A robot carries up to 260 kg of instruments on its sloping aluminium cowl, whose sheet is only 4 mm thick. This part, one under each edge of the cowl, gives the instruments' bolts something to hold in.

- Two M10 bolts per side, 250 apart along the slope, through 11 mm holes in the sheet.
- The bolts' line runs 15 from the inner face of the cowl's side sheet, also aluminium.
- Worst load per bolt, with the robot nose down on 30 degrees: 1 kN onto the sheet and 0.4 kN along it.
- Height free under the sheet: 23 at the front end.
- Bolts are changed often, from above, with no access below.
- Outdoors; 120 a year.

Bolts that are changed from above need fixed threads, and 4 mm of sheet holds too few. So a sawn length of 6061 flat bar, 30 × 16, is welded into the corner between the cowl's top and side. Both are aluminium, so one weld process serves.

Width follows from the bolts' line: 15 from the side sheet puts the threads in the middle of a 30 bar that touches that sheet. The load then passes into the side as well as the top.

Sixteen millimetres gives 1.6 diameters of M10 thread, which suits aluminium and repeated use, and leaves 7 free below. The threads go right through. At 290 long the bar runs 20 past each hole's centre. Sawing, drilling and tapping are all it needs.

The model, in FreeCAD:

```python
"""Payload bar."""

import FreeCAD as App
import Part
from FreeCAD import Vector

DECK_X = 190
COWL_T = 4
PAYLOAD_BAR = (30, 290, 16)
PAYLOAD_HOLES = (2 * (DECK_X - COWL_T) - PAYLOAD_BAR[0], 250)  # spacing across the cowl and along its slope; 4 x M10, two in each bar


def make_payload_bar():
    """Welded into the corner between the cowl's top and side."""
    x, y, z = PAYLOAD_BAR
    bar = Part.makeBox(x, y, z, Vector(-x / 2, -y / 2, -z))
    for s in (1, -1):
        bar = bar.cut(Part.makeCylinder(10 / 2, z + 2, Vector(0, s * PAYLOAD_HOLES[1] / 2, -z - 1)))
    return bar


result = make_payload_bar()
Part.show(result)
```
